Needed: a cover for the hand hole in a robot's bonnet lid, through which a mechanic reaches the tank's return hoses.

Datum: the hole's centre, on the lid's upper face.
- The hole is 200 across the vehicle and 110 along it.
- The lid's flat top is 281 wide. From each edge it slopes down at 36° for 57 mm.
- M4 threads in the lid at (±120, ±68), across and along.
- Rain and hose water fall on it from above and must run off to the sides.
- It is removed by hand, often with wet gloves.
- It carries no load but its own weight.
- 12 a year.

Water should leave over the lid's shoulders, so the cover is a shallow saddle. Its flat top lies on the lid, and a flap on each side follows the 36° slope for 48 mm. The flaps also centre it across the lid, so the screws find their threads.

Along the vehicle it is 160 long, which laps the hole by 25 mm at each end. The holes sit 12 mm in from those edges, in the lap.

I cut and fold it from 1.21 mm 304. The two bends stiffen it lengthwise, so thin sheet is enough for a part that carries only itself. The bend lines match the edges of the lid's flat top, so the cover lies flat on the top and on both slopes.

The edges are broken by 0.3 mm for the hands that lift it. That alone would leave the four corners of the sheet square, and such a point can cut through a wet glove, so they are rounded to 5 mm.

CAD program (CadQuery, mm):

```python
"""Lid cover."""

import math
import cadquery as cq

T_PANEL = 1.21
T_SHELL = 1.9
BEND_RATIO = 1.3
EDGE_BREAK = 0.3  # on cut edges, a third of the thickness at most. Small sheet pieces are tumbled, large or limp ones deburred by hand; drawn where a hand meets these
CLEAR = {3: 3.4, 4: 4.5, 5: 5.5, 6: 6.6, 8: 9, 10: 11, 12: 13.5}
RIDGE_Z = 950
LID_Z = 985
LID_TOP_X = 140
LID_FOOT_X = 186
LID_COVER_HALF = 80

run = 0.85 * (LID_FOOT_X - LID_TOP_X)
drop = 0.85 * (LID_Z - RIDGE_Z - T_SHELL)
slope = math.atan2(drop, run)
outward = T_SHELL * math.tan(slope / 2)
eave_x = LID_TOP_X + outward + run

inner = BEND_RATIO * T_PANEL
outer = inner + T_PANEL
bend_x = LID_TOP_X + outward - inner * math.tan(slope / 2)


def on_bend(radius, angle):
    """A point of the right bend, at an angle from the vertical."""
    return (bend_x + radius * math.sin(angle), radius * math.cos(angle) - inner)


def across_sheet(edge):
    return math.isclose(edge.Length(), T_PANEL, rel_tol=0.02)


def on_rim(edge):
    """All edges but those across the thickness and the lines where the bends begin and end."""
    return not across_sheet(edge) and not math.isclose(edge.Length(), 2 * LID_COVER_HALF, rel_tol=0.02)


cover = (
    cq.Workplane("XZ", origin=(0, LID_COVER_HALF, 0))
    .moveTo(0, T_PANEL)
    .lineTo(*on_bend(outer, 0))
    .threePointArc(on_bend(outer, slope / 2), on_bend(outer, slope))
    .lineTo(eave_x + T_PANEL * math.sin(slope), -drop + T_PANEL * math.cos(slope))
    .lineTo(eave_x, -drop)
    .lineTo(*on_bend(inner, slope))
    .threePointArc(on_bend(inner, slope / 2), on_bend(inner, 0))
    .lineTo(0, 0)
    .close()
    .extrude(2 * LID_COVER_HALF)
    .mirror("YZ", union=True)
)
cover = cover.edges().filter(across_sheet).fillet(5)  # no sharp corner meets a wet glove
cover = cover.edges().filter(on_rim).chamfer(min(EDGE_BREAK, T_PANEL / 3))

# Round holes stay as cut
result = (
    cover.faces(">Z")
    .workplane(origin=(0, 0, 0))
    .rarray(2 * (LID_TOP_X - 20), 2 * (LID_COVER_HALF - 12), 2, 2)
    .hole(CLEAR[4])
)
```
